A robot arm's elbow is a drum 62 mm across. This piece houses its motor and joins it to the lower arm tube. Stations along the drum's axis start at the outer face of the reducer's fixed ring, angles at the arm tube; mm.

- Reducer ring: outside 60, from −6.5 to 0. Two 3.5 spring pins at ±90° on a 54 circle take its torque, 70 N m peak.
- The joint housing's 60 spigot, with its own O-ring, enters from −10.5 to −6.5.
- A 43 cup turns inside the ring, up to 0.
- Rotor bearings 12 × 18 × 4 at 2–6 (fixed) and 8–12 (sliding), under a hollow rotor, 25 inside.
- Bonded stator 48 × 13.5 at 2.5–16.
- Brake plate, 60 across, at 16.5; cap with a 60 spigot at 39.
- Eight M3 screws on a 54 circle, from 22.5°.
- Arm tube: square to the axis at 15, outside 35, bored 32.4 for 29; bonded, with a 4 mm cross pin. A cable comes in through it, by a round socket 25 × 8; its flat plugs are 5.4 wide at most.
- IP67; 150 a year.

The elbow's torque leaves through the arm tube, so the tube's spigot and the motor's seats are one piece of 7075. The spigot stands square to the drum, which makes this a milled part and not a plain turned one.

The spigot is 32.3 mm across, leaving 0.1 mm for adhesive, and 28 mm long. Its 25 mm bore takes the cable's socket. At 70 N m it sees 70 000 / 2121 mm³ = 33 MPa. It grows from a flat 3 mm proud of the drum, against which the tube ends squarely.

On the joint side, a 60 mm bore takes both the reducer's ring and the housing's spigot and aligns them. The rim stops 0.2 mm short of the housing, so the screws clamp the ring alone.

A 21 mm boss inside the rotor holds both bearings in one bore, against a lip. Its web is 1.5 mm thick. Past the brake plate's seat the wall thins to 1 mm. A 7 mm hole, 8 mm off the tube's axis, leads the cable in behind the stator. The 4 mm cross pin is pressed in last; along the drum's axis it would run across the cable's straight way to this hole, and could cut the cable. So it runs square to the drum's axis and to the tube's. Its side lies 2 mm from the tube's axis and the hole's edge 4.5 mm, which leaves 2.5 mm between them. The cable leaves the socket on the hole's side and is drawn taut, and a 3.9 mm rod slid through the pin's holes shows that the way is free before the pin goes in.

The pin's holes thus lie where the elbow's torque bends the spigot most. Their edges see about 3 × 33 = 99 MPa, and 7075-T6 yields at some 500. The arm tube's designer is asked to turn the tube's 4 mm hole at this end by a quarter turn, still 14 mm from the tube's end; if the tube took the whole torque there, the hole's edge would see 3 × 70 000 / 1118 mm³ = 188 MPa.

CAD program (CadQuery, mm):

```python
"""Elbow motor can. z runs along the drum's axis, and the brief's station 0 lies at z = 37 (S_CAN); the arm tube leaves along +x."""

import math
import cadquery as cq

BOND = 0.02  # play of a seat that takes retaining compound
CLAMP_GAP = 0.2
LINK_X = -23
LINK_D = 35
SPIGOT_LONG = 28
GLUE = 0.1
SOCKET_WALL = 1.3  # the tubes' ends are bored to size
S_CAN = 37
S_WEB = 38
S_STATOR = 39.5
S_PLATE = 53.5
S_RIM = 76
SEAM_SPIGOT = 4
ROTOR_BEARING = (12, 18, 4)
ROTOR_BEARINGS = (39, 45)
ROTOR_BOSS = 21
SPLINE_HOLE = 3.5
HARNESS_HOLE = 7
BOLT_PITCH = 22.5
SPIGOT_BORE = 25
D = 62
SPLINE = 60
THICK = 6.5
CIRCLE = 54
CUP = 43
STATOR = 48
ROOT_X = -75
CLEAR_M3 = 3.4  # ISO 273 medium
S_BOSS = ROTOR_BEARINGS[1] + ROTOR_BEARING[2] + 0.5


def polar(r, angle):
    return r * math.cos(math.radians(angle)), r * math.sin(math.radians(angle))


def lug(s):
    """The spigot for the lower link, on a flat that stands 3 proud of the drum."""
    flat, d = D / 2 + 3, LINK_D - 2 * SOCKET_WALL - GLUE
    base = cq.Workplane("XY", origin=(0, 0, s - LINK_D / 2))
    block = base.center(flat / 2, 0).rect(flat, LINK_D).extrude(LINK_D)
    plate = base.circle(D / 2).extrude(LINK_D).union(block).edges("|Z").edges("<X").fillet(4.2)
    spigot = (
        cq.Workplane("YZ", origin=(flat, 0, s))
        .circle(d / 2)
        .extrude(SPIGOT_LONG)
        .faces(">X")
        .edges()
        .chamfer(0.5)
        .faces(">X")
        .workplane()
        .hole(SPIGOT_BORE, SPIGOT_LONG - 3)
    )
    # the cross pin lies square to the drum's axis, beside the cable's way
    pin = cq.Workplane("XZ", origin=(flat + SPIGOT_LONG / 2, 0, s)).circle(3.98 / 2).extrude(LINK_D / 2, both=True)
    return plate.union(spigot).cut(pin)


def motor_can():
    """The boss in its middle holds both of the rotor's bearings: the near one is bonded against the lip, and the far one slides."""
    r, seat, stator_r = D / 2, (ROTOR_BEARING[1] + BOND) / 2, (STATOR + GLUE) / 2
    s, lip = LINK_X - ROOT_X, S_CAN - THICK - SEAM_SPIGOT + CLAMP_GAP

    drum = cq.Workplane("XY", origin=(0, 0, lip)).circle(r).extrude(S_RIM - lip)
    cavity = (
        cq.Workplane("XZ")
        .polyline([
            (0, lip),
            (SPLINE / 2 + 0.4, lip),
            (SPLINE / 2, lip + 0.4),
            (SPLINE / 2, S_CAN),
            (CUP / 2 + 1, S_CAN),
            (CUP / 2 + 1, S_WEB),
            (seat - 0.8, S_WEB),
            (seat - 0.8, ROTOR_BEARINGS[0]),
            (seat, ROTOR_BEARINGS[0]),
            (seat, S_BOSS),
            (ROTOR_BOSS / 2, S_BOSS),
            (ROTOR_BOSS / 2, S_STATOR),
            (stator_r, S_STATOR),
            (stator_r, S_PLATE),
            (SPLINE / 2, S_PLATE),
            (SPLINE / 2, S_RIM - 0.4),
            (SPLINE / 2 + 0.4, S_RIM),
            (0, S_RIM),
        ])
        .close()
        .revolve(360, (0, 0), (0, 1))
    )

    harness = cq.Workplane("YZ", origin=(r - 3, 0, s + 8)).circle(HARNESS_HOLE / 2).extrude(10)

    web = cq.Workplane("XY", origin=(0, 0, S_CAN))
    spline_pins = web.pushPoints([(0, CIRCLE / 2), (0, -CIRCLE / 2)]).circle(SPLINE_HOLE / 2).extrude(S_PLATE - S_CAN)
    drum_screws = web.polarArray(CIRCLE / 2, BOLT_PITCH, 360, 8).circle(CLEAR_M3 / 2).extrude(S_PLATE - S_CAN)

    # Between the screws, where no pin or harness passes.
    spare_places = (
        cq.Workplane("XY", origin=(0, 0, S_STATOR))
        .pushPoints([polar(CIRCLE / 2 + 0.2, BOLT_PITCH * k) for k in (-6, -2, 2, 6, 8)])
        .circle(4.5 / 2)
        .extrude(S_PLATE - S_STATOR)
    )

    return (
        drum.union(lug(s))
        .cut(cavity)
        .cut(harness)
        .cut(spline_pins)
        .cut(spare_places)
        .cut(drum_screws)
    )


result = motor_can()
```
